- Joins the last segment of a prosthetic finger to the one before it, and shows as a bare ball at the joint.
- Datum: joint axis; x to the fingertip, y to the palm side, z along the pin.
- Joint pin 2 mm, 10 long, fixed in this part. A steel tongue turns on it: z -3.4 to -0.9, end radius 2.2.
- A 1.5 mm link, centred on z = 0, eye radius 1.7, pushes a 2 mm pin at (-2.15, -3.72).
- Fingertip shell: 11.6 mm bore, held by a 2 mm pin along z at x = 7.
- The shell behind has a spherical seat of 7.3 mm radius.
- A 0.6 mm sensor lead makes a loose turn round the joint pin, opening to 2.6 mm radius.
- Swing 0 to 58°. A 30 N tug at the tip, 23 mm out, puts up to 210 N on the link.
- The back of the ball stays closed. Dry use, skin contact.
- 120 a year.

The tongue, the link and the lead all need room inside a ball of 7 mm radius whose back must stay whole. A saw or cutter would break through that back, so I cast the part in A356 round a soluble core, then ream the pin holes and polish the ball.

The ball leaves 0.3 mm to its seat. Behind it a spigot of 11.4 mm diameter runs to x = 10 and fills the shell's bore with 0.1 mm a side.

The pocket has three lanes side by side: 2.9 mm for the 2.5 mm tongue, 2.0 mm for the link and 1.4 mm for the lead. Round the link's eye about 0.7 mm of skin is left at the back.

The link's pin, 5 long, is held on one side only. The lanes of tongue and lead each leave just 0.23 mm of wall beside its line, toward the palm side, but at full bend a tug that opens the finger makes the link push the pin the other way, into the whole metal at the back. Less its chamfer, the pin sits 3 mm deep, and the 210 N act 2.5 mm from the middle of that seat: at the hole's mouth it presses with 210 / (2 x 3) x (1 + 6 x 2.5 / 3) = 210 MPa. A356, hardened to T6, yields near 200 in tension but near 300 under a pin, so the seat holds. The pin's far end presses toward the palm side with 140 MPa, but beyond the lead's lane, in whole metal. A small flat of 2.5 mm gives its drill a square start on the ball. Pin holes are 1.98 mm, to grip 2 mm dowels.

The model, in build123d:

```python
"""Tip knuckle."""

import cmath
import math
from collections import namedtuple
from build123d import *

Z = Vector(0, 0, 1)
PRESS = 0.02
PLAY = 0.1
PITCH = {2: 0.4, 2.5: 0.45, 3: 0.5, 4: 0.7, 6: 1}
Knuckle = namedtuple("Knuckle", "ball spigot length floor pivot cross")  # radii, spigot length, slot floor, pivot pin, cross pin's place
TIP = Knuckle(7, 5.7, 10, -2.5, 2, (7, 0))
LINK_PIN = 2
SPOT_D = 2.5
BONE_T = 2.5
LINK_SLIT = 1.8
BONE_IN, BONE_OUT = LINK_SLIT / 2, LINK_SLIT / 2 + BONE_T
LEAD_LANE = 1.4
TIP_PIN = (4.3, 240)
TIP_EYE = 1.7


def polar(radius, angle):
    point = cmath.rect(radius, math.radians(angle))
    return point.real, point.imag


Bore = namedtuple("Bore", "at way d depth kind sink", defaults=("drill", 0))  # kind: drill, ream, tap or flat; sink: a countersink's diameter


def rod(at, way, d, length):
    return Solid.make_cylinder(d / 2, length, Plane(at, z_dir=way))


def drill(bores):
    """Cuts holes; a tapped one is drilled three and a half pitches deeper than its thread."""
    tools = []
    for b in bores:
        at, way = Vector(b.at), Vector(b.way).normalized()
        tools.append(rod(at, way, b.d, b.depth))
        if b.kind == "tap":
            tools.append(rod(at, way, b.d - PITCH[b.d], b.depth + 3.5 * PITCH[b.d]))
        if b.sink:
            tools.append(Solid.make_cone(b.sink / 2 + 1, b.d / 2 - 0.2, (b.sink - b.d) / 2 + 1.2, Plane(at - way, z_dir=way)))
    add(tools, mode=Mode.SUBTRACT)


def web(*eyes):
    """In a sketch: eyes (x, y, radius), each joined to the next by its tangents."""
    for (x0, y0, r0), (x1, y1, r1) in zip(eyes, eyes[1:]):
        way = math.degrees(math.atan2(y1 - y0, x1 - x0))
        spread = math.degrees(math.acos((r0 - r1) / math.hypot(x1 - x0, y1 - y0)))
        corner = lambda x, y, r, side: Vector(x, y) + Vector(polar(r, way + side * spread))
        a, b, c, d = corner(x0, y0, r0, -1), corner(x1, y1, r1, -1), corner(x1, y1, r1, 1), corner(x0, y0, r0, 1)
        add(Face(Wire([Edge.make_line(a, b), Edge.make_three_point_arc(b, Vector(x1, y1) + Vector(polar(r1, way)), c), Edge.make_line(c, d),
                       Edge.make_three_point_arc(d, Vector(x0, y0) - Vector(polar(r0, way)), a)])))


def cross_hole(knuckle):
    return Bore((*knuckle.cross, 10), -Z, LINK_PIN - PRESS, 20, "ream")


def knuckle_blank(k):
    """Half a ball, and the spigot that its shell sits on."""
    with BuildPart() as blank:
        with BuildSketch():
            with BuildLine():
                RadiusArc((-k.ball, 0), (0, k.ball), k.ball)
                Polyline((0, k.ball), (0, k.spigot), (k.length - 0.4, k.spigot), (k.length, k.spigot - 0.4), (k.length, 0), (-k.ball, 0))
            make_face()
        revolve(axis=Axis.X)
    return blank.part


def pivot_hole(k):
    return Bore((0, 0, 10), -Z, k.pivot - PRESS, 20, "ream")


def spot_faces(k, *places):
    """x, y and height of the flats from which the drill starts on a knuckle's spigot or ball."""
    return [(x, y, math.sqrt(k.spigot ** 2 - (abs(y) + 1) ** 2 if x > 0 else k.ball ** 2 - (math.hypot(x, y) + 1) ** 2)) for x, y in places]


def spots(faces):
    return [rod(face, Z, SPOT_D, 8) for face in faces]


TIP_SPOTS = spot_faces(TIP, polar(*TIP_PIN))
TIP_KNUCKLE_HOLES = [pivot_hole(TIP), cross_hole(TIP), Bore((*polar(*TIP_PIN), 7), -Z, LINK_PIN - PRESS, 7.6, "ream")]
TIP_LANE = (BONE_IN + PLAY, BONE_IN + PLAY + LEAD_LANE)


def tip_pocket():
    """Room for the tongue, the link and the lead's turn round the pin; it leaves the back of the ball whole."""
    with BuildPart() as pocket:
        with BuildSketch(Plane.XY.offset(-BONE_OUT - 0.2)):
            web((-9, 0, -TIP.floor), (0, 0, -TIP.floor), (0, 9, -TIP.floor))
            Rectangle(9, 9, align=(Align.MAX, Align.MIN))
        extrude(amount=BONE_T + 0.4)
        with BuildSketch(Plane.XY.offset(-BONE_IN - 0.1)):
            web((-9, -0.8, 1.8), (*polar(*TIP_PIN), TIP_EYE + 0.25), (-3, -0.8, 1.7), (-4.1, 5, 1.5))
            Polygon((-9, -1), polar(*TIP_PIN), (-4.6, 3.4), (TIP.length + 1, 3.4), (TIP.length + 1, 9), (-9, 9), align=None)
        extrude(amount=LINK_SLIT + 0.2)
        with BuildSketch(Plane.XY.offset(TIP_LANE[0])):
            web((-9, 0, -TIP.floor), (0, 0, -TIP.floor), (5, 5.9, -TIP.floor))
            Polygon((-9, 0), (0, 0), (5, 3.4), (TIP.length + 1, 3.4), (TIP.length + 1, 9), (-9, 9), align=None)
        extrude(amount=LEAD_LANE)
    return pocket.part


with BuildPart() as knuckle:
    add(knuckle_blank(TIP))
    add([tip_pocket(), *spots(TIP_SPOTS)], mode=Mode.SUBTRACT)
    drill(TIP_KNUCKLE_HOLES)

result = knuckle.part
```
